Two cross members tie the hulls of a small catamaran together. Each must meet the following, measured from the boat's centreline and from the underside of two lengthwise rails that rest on it.

- At each end it is welded to a 316 foot plate bolted to the hull. At 25 mm below the rails, the plates' inner faces are 651.6 mm apart. They lean 3 degrees, wider apart toward the bottom.
- A 40 mm hole in each plate is centred 25 mm below the rails. One of the two members also carries five cables, drawn straight through from hull to hull, two of them with their lugs on.
- The rails are 316 angle, 30 mm wide, welded on top with their outer edges 305 mm from the centreline.
- Bending moment at either end: 600 N m in the vertical plane, when one hull hangs from the other.
- The empty boat's waterline is 103 mm below the rails; stay above it.
- Sea water and spray. 24 a year.

A closed tube does three jobs here: it resists bending, gives the rails a flat seat and carries the cables. Square 316 tube, 50 × 50 × 2 mm, is stock and welds to feet and rails of the same steel.

Its section modulus is about 5.7 cm³, so 600 N m gives 106 MPa, half of a yield near 220. The 46 mm inside is wider than the 40 mm holes, so no edge of the tube stands in the cables' way. Its underside lies 50 mm below the rails, 53 mm above the empty waterline.

The only shaping is two saw cuts. Each is tilted 3 degrees to lie flat on its leaning foot, which leaves the tube about 649 mm long on top and 654 mm below. It is pickled after welding.

CAD program (OpenSCAD, mm):

```openscad
// Beam. x runs to port from the boat's centreline, z up from the tube's axis, 25 below the rails' underside. BEAM_Z and SHEER_Z are heights in the boat's own frame.

$fn = 96;

EDGE = 14;  // edge radius of the boat's deck moulding; here it only helps to place the hull's wall
DRAFT = 3;
LEAN = tan(DRAFT);
DECK_WALL = 4;
LAP_GAP = 2.5;
INNER_X = 334;
SHEER_Z = 480;
HULL_EDGE = EDGE - DECK_WALL;
BEAM_Z = 378;
BEAM = 50;
BEAM_WALL = 2;
BEAM_FOOT = [110, 120, 6];

function tunnel_wall(z) = INNER_X + LAP_GAP + LEAN * (SHEER_Z - z) - HULL_EDGE * norm([1, LEAN]);

BEAM_END = tunnel_wall(BEAM_Z) - BEAM_FOOT[2] * norm([1, LEAN]);

module rounded_square(size, r) {
    offset(r = r)
        square(size - 2 * r, center = true);
}

module tube() {
    rotate([90, 0, 90])
        linear_extrude(2 * INNER_X, center = true)
            difference() {
                rounded_square(BEAM, 2 * BEAM_WALL);
                rounded_square(BEAM - 2 * BEAM_WALL, BEAM_WALL);
            }
}

// Side view between the leaning ends, taller and wider than the tube
module between_ends() {
    low = BEAM_END + LEAN * BEAM;
    high = BEAM_END - LEAN * BEAM;
    rotate([90, 0, 0])
        linear_extrude(2 * BEAM, center = true)
            polygon([[-low, -BEAM], [low, -BEAM], [high, BEAM], [-high, BEAM]]);
}

intersection() {
    tube();
    between_ends();
}
```
